An isolation pod has glove ports. When a glove is not in use it is stretched flat over its port, and this cover protects the thin rubber from knocks. The rubber is the air barrier; the cover need not seal.

- Datum: the port's rubber-covered end face. The neck behind it is 181.2 mm across, rubber included.
- A hollow silicone O-ring lies round the neck, 5 mm thick, its middle 8.1 mm behind the datum and its outside 185.2 mm across. It gives way by 1.2 mm under about 6 N at each point of contact.
- A wider collar, also covered in rubber, begins 15 mm behind the datum.
- Nothing may scrape the rubber: keep 0.5 mm off it, except at the end face.
- One gloved hand takes it off with 20 to 60 N, without tools.
- It is wiped with disinfectant daily.
- Forty a year.

With forty a year and undercuts inside, printing in PA12 beats a mould. The lid is then tumbled smooth and lacquered, since bare printed nylon is porous and can't be wiped clean.

The O-ring is the spring, so the lid itself can be stiff. Six lugs, each 16 mm wide, snap behind it. Their tips stand at a radius of 91.4 mm: 0.8 clear of the rubber at 90.6, and 1.2 inside the ring's crest at 92.6. At 6 N a lug, about 40 N takes the lid off. The lugs' catching faces slope at 45°, so a straight pull is enough.

The skirt is 200 mm across, 3 mm thick and 14 deep, which ends it 1 mm short of the collar's rubber. The front rises in a wide bevel to a crown 8 mm high, so knocks glance off and the middle stays clear of the glove. Three 24 mm finger holes give the grip.

CAD program (CadQuery, mm):

```python
"""Glove lid."""

from math import degrees, sqrt
import cadquery as cq

GLOVE_LID = 200
GLOVE_COLLAR = 31
GLOVE_NECK = 46
LID_WALL = 3
FILM = 0.6
GLOVE_CATCH = (174, 38.5, 6.5, 5)
NECK_IN, LID_LUGS, LID_LUG_W, BARB, BARB_PRESS = 10, 6, 16, 1.2, 0.2


def outline(corners):
    """A sketch through (x, y) corners; a third number rounds that corner."""
    points = [c[:2] for c in corners]
    shape = cq.Sketch().polygon(points + points[:1])
    for c in corners:
        if len(c) > 2:
            shape = shape.reset().vertices(cq.selectors.NearestToPointSelector((*c[:2], 0))).fillet(c[2])
    return shape.reset()


def spun(profile, angle=360):
    """A solid of revolution about z from (radius, z) corners."""
    return cq.Workplane("XZ").placeSketch(outline(profile)).revolve(angle, (0, 0, 0), (0, 1, 0))


def neck_radius(lid):
    return lid / 2 - NECK_IN


d = GLOVE_LID
skirt = GLOVE_NECK - GLOVE_COLLAR - 1
finger = 24
spread = 62
top = GLOVE_NECK
catch = GLOVE_CATCH

r, neck, crown, t = d / 2, neck_radius(d), 8, 3
root, middle, _, cord = catch
crest = root / 2 + FILM + cord
guide, tip = crest + 0.6, crest - BARB
hook = middle - top - FILM - (sqrt(2) - 1) * cord / 2 - BARB + BARB_PRESS  # from here the barb's face rises at 45 degrees against the O-ring
lug = spun(
    [(guide, 0), (guide, hook + guide - tip), (tip, hook, 0.5), (tip, hook - 0.6, 0.5), (guide, hook - 3.6), (r - 2, hook - 3.6), (r - 2, 0)],
    degrees(LID_LUG_W / tip),
)
lid = spun([(0, crown - t), (neck - 12, crown - t), (neck - 4, 0), (r - LID_WALL, 0), (r - LID_WALL, 3 - skirt), (r - LID_WALL + 0.5, -skirt), (r, -skirt), (r, 1.5, 4), (0.8 * r, crown, 6), (0, crown)])
for k in range(LID_LUGS):
    lid = lid.union(lug.rotate((0, 0, 0), (0, 0, 1), 360 * k / LID_LUGS))

fingers = (
    cq.Workplane("XY", origin=(0, 0, crown))
    .polarArray(spread / 2, 105, 360, 3)
    .circle(finger / 2)
    .extrude(-t)
)

result = lid.cut(fingers)
```
